- Fixed centre panel of a drop-leaf table, with a leaf hinged along each long edge.
- Datum: centre of the underside, x along the table.
- Leaves: 840 mm long, 18 mm thick. Each turns about a pin at y = ±230, 3 mm above the underside. Its edge is a 10.8 mm radius hollow about that pin, with a lip 0.4 mm outside y = ±230 when level.
- Hinges at x = -300, 0 and 300: plates 32 mm wide and 2 mm thick, 6 mm barrel upward. The short plate reaches 34 mm inboard; the long one passes under the joint. Each short plate takes three 3.5 x 13 mm screws: two 12 mm inboard of the pin, 10 mm either side of the plate's middle, and one 27 mm inboard at the middle.
- Frame screws, 4 mm, rise 14 mm above the underside at (-374, 0), (356.5, 0) and (±100 and ±300, ±136).
- Load 500 N on the centre; each leaf can lift its hinges with 60 N.
- Dark nineteenth-century look; rooms dry in winter, damp in summer.
- 120 a year.

The leaves fix the edge, so I start there. A 10 mm quarter-round about each hinge pin leaves 0.8 mm inside the leaf's hollow all the way round. Above it a 5 mm square shoulder meets the lip.

The panel is mahogany, three boards edge-glued with the grain along x, so it swells across its width and does not strain the hinges. At 18 mm it matches the leaves. Frame pilots 14 mm deep leave 4 mm under the show face, and hinge pilots 13 mm deep leave 5 mm.

It is sanded to thickness and routed on both faces. The short plates sit in 2 mm recesses with 4 mm corner radii, which a stock cutter leaves. The barrels need slots 8 mm wide and 7 mm deep. A 2.5 mm recess through the quarter-round gives the long plate room when the leaf is up. The end edges are rounded to 2 mm.

The model, in CadQuery:

```python
"""Top."""

import cadquery as cq

LENGTH = 840
CLOSED = 460
TOP_T = 18
TOP_EASE = 2
RULE_R = 10
SHOULDER = CLOSED / 2
HINGE_AT = (-300, 0, 300)
HINGE_W = 32
HINGE_T = 2
HINGE_CORNER = 4
SHORT_PLATE = 34
BARREL_R = 3
SEAT_PLAY = 0.3
BARREL_SLOT_W, BARREL_SLOT_DEEP, LONG_PLATE_ROOM = 8, 7, 2.5
SHORT_HOLES = ((-10, -12), (10, -12), (0, -27))
LEG = 54
LEG_X = 189
LEG_Y = 374
APRON_T, REVEAL = 20, 2  # the side and rear of the frame stand back from the legs' faces
REAR_AT = LEG_Y + LEG / 2 - REVEAL - APRON_T / 2
KNUCKLE_T = 25
KNUCKLE_AT = LEG_X + LEG / 2 - REVEAL - KNUCKLE_T / 2
SIDE_AT = KNUCKLE_AT - (KNUCKLE_T + APRON_T) / 2
KICKER_W = 45
SLOT_EDGE = 12
TOP_SLOTS = (-300, -100, 100, 300)
KICKER_AT = SIDE_AT - (APRON_T + KICKER_W) / 2
LEDGER_AT, SLOT_Y = REAR_AT - (APRON_T + KICKER_W) / 2, SLOT_EDGE - KICKER_W / 2
PILOT_D = 2.8
SMALL_PILOT_D = 2.5
TOP_PILOT_DEEP = 14
HINGE_PILOT_DEEP = 13


def hinge_seat(start, end, depth):
    """The recesses for a plate, from the hinge axis."""
    return (
        cq.Workplane("XY")
        .pushPoints([(x, (start + end) / 2) for x in HINGE_AT])
        .rect(HINGE_W + 2 * SEAT_PLAY, end - start + 2 * SEAT_PLAY)
        .extrude(depth)
        .edges("|Z")
        .fillet(HINGE_CORNER)
    )


TOP_SEATS = {HINGE_T: (-SHORT_PLATE, BARREL_SLOT_W / 2), LONG_PLATE_ROOM: (0, RULE_R + HINGE_CORNER)}  # by their depth
TOP_HINGE_PILOTS = [(x + u, s * (SHOULDER + v)) for s in (-1, 1) for x in HINGE_AT for u, v in SHORT_HOLES]
TOP_PILOTS = [(-LEG_Y, 0), (LEDGER_AT, 0), *[(x, s * (KICKER_AT + SLOT_Y)) for s in (-1, 1) for x in TOP_SLOTS]]

# Three edge-glued boards with the grain along x, routed and drawn as one panel
eased = (
    cq.Workplane("XY")
    .box(LENGTH, 2 * (SHOULDER + RULE_R), TOP_T, centered=(True, True, False))
    .edges("|Y")
    .fillet(TOP_EASE)
)
top = (
    cq.Workplane("YZ")
    .pushPoints([(-SHOULDER, BARREL_R), (SHOULDER, BARREL_R)])
    .circle(RULE_R)
    .extrude(LENGTH / 2, both=True)
    .union(cq.Workplane("XY").box(LENGTH, 2 * SHOULDER, TOP_T, centered=(True, True, False)))
    .intersect(eased)
)

barrel_slots = (
    cq.Workplane("XY")
    .pushPoints([(x, 0) for x in HINGE_AT])
    .slot2D(HINGE_W + BARREL_SLOT_W, BARREL_SLOT_W)
    .extrude(BARREL_SLOT_DEEP)
)
recesses = [hinge_seat(*seat, depth) for depth, seat in TOP_SEATS.items()] + [barrel_slots]
for turn in (0, 180):
    for recess in recesses:
        top = top.cut(recess.translate((0, SHOULDER, 0)).rotate((0, 0, 0), (0, 0, 1), turn))

top = top.cut(
    cq.Workplane("XY").pushPoints(TOP_HINGE_PILOTS).circle(SMALL_PILOT_D / 2).extrude(HINGE_PILOT_DEEP)
)
top = top.cut(cq.Workplane("XY").pushPoints(TOP_PILOTS).circle(PILOT_D / 2).extrude(TOP_PILOT_DEEP))

result = top
```
